There's a scorecard tray on our trolley, and it needs a bracket that lets the golfer tilt it. Take the pivot, on the clamp's face, as datum.

The clamp's face is 38 across, with 24 shallow grooves round its rim and an M6 bolt sticking out 16 mm. A 12 mm washer and a hand knob go on that bolt; the knob turns in a 32 mm circle and stands about 24 mm out from the bracket. Friction alone holds the tilt.

The tray's flat underside lies 33 mm above the pivot. Two M4 screws with nuts hold it, 22 mm out from the clamp's face, 8 and 46 mm forward of the pivot; their ends reach 9.5 mm below the underside. Two tee holders, 8 across, hang 14 mm below it, both 8 mm out, one 70 mm forward of the pivot and one 16 mm behind it. Tray and contents weigh up to 5 N, centred 78 mm out and 32 mm forward. Fingers must still reach the knob. Outdoors all year, 1,500 of them.

An angle bracket does the job: an upright plate on the clamp and a shelf under the tray. I mould it in one piece of glass-filled nylon, stiff enough to be squeezed by the knob.

The plate is 4 mm thick, with a round foot 38 across that covers the clamp's face and steadies the tray on it up to the rim. The friction comes from the knob's force, not from the area: the tray's 5 N at 32 mm turn the bracket with 0.16 N m, which 100 N of squeeze hold at a radius of 8 mm and a friction of 0.2. A hand on the knob gives several times that. The plate widens upward to the shelf, which is 65 long, lies between the tee holders, reaches 36 mm out from the clamp's face and so holds both screws.

The shelf is 3.5 mm thick at its root and 3 at its edge. The tray's 5 N at 78 mm bends the root with 0.4 N m, about 3 MPa, so it needs no ribs. Without them the space under it stays open: its underside is 29.5 mm above the pivot, 13.5 clear of the turning knob. Only the ends of the nearer tray screw and of the rear tee holder come closer, each to about 8 mm, so fingers take the knob from below and from its sides.

The mould parts on the clamping face, and a slide forms the shelf's top and screw holes.

The model, in CadQuery:

```python
"""Tray bracket, about its pivot on the clamp's face. X points to the rear, Y up and Z to the clamp; the shelf stands out on the other side."""

import cadquery as cq

CLEARANCE = {3: 3.4, 4: 4.5, 5: 5.5, 6: 6.6, 8: 9.0}

CLAMP_FACE_R = 19
TRAY_CENTRE, TRAY_SCREWS = (-32, 78, 33), [(-14, -56), (24, -56)]  # to the rear, out and up from the pivot; to the rear and out from the tray's centre
BRACKET_THICK, BRACKET_SHELF, SHELF_THICK = 4, (-55, 10, 36), 3.5

start, end, width = BRACKET_SHELF
shelf = TRAY_CENTRE[2]

bracket_outline = [
    (0, 0),
    (CLAMP_FACE_R, 0),
    (end, shelf),
    (start, shelf),
    (start, shelf - 6),
    (-24, 17),
    (-CLAMP_FACE_R, 0),
]

shelf_loft = (
    cq.Workplane("XY", origin=(0, 0, -BRACKET_THICK))
    .moveTo((start + end) / 2, shelf - SHELF_THICK / 2)
    .rect(end - start, SHELF_THICK)
    .workplane(offset=BRACKET_THICK - width)
    .moveTo((start + end) / 2, shelf - 3 / 2)
    .rect(end - start - 4, 3)
    .loft()
)

bracket = (
    cq.Workplane("XY")
    .polyline(bracket_outline)
    .close()
    .extrude(-BRACKET_THICK)
    .union(cq.Workplane("XY").circle(CLAMP_FACE_R).extrude(-BRACKET_THICK))
    .union(shelf_loft)
    .pushPoints([(0, 0)])
    .hole(CLEARANCE[6])
    .copyWorkplane(cq.Workplane("XZ", origin=(0, shelf, 0)))
    .pushPoints([(TRAY_CENTRE[0] + x, -TRAY_CENTRE[1] - y) for x, y in TRAY_SCREWS])
    .circle(CLEARANCE[4] / 2)
    .cutBlind(5)
)

result = bracket
```
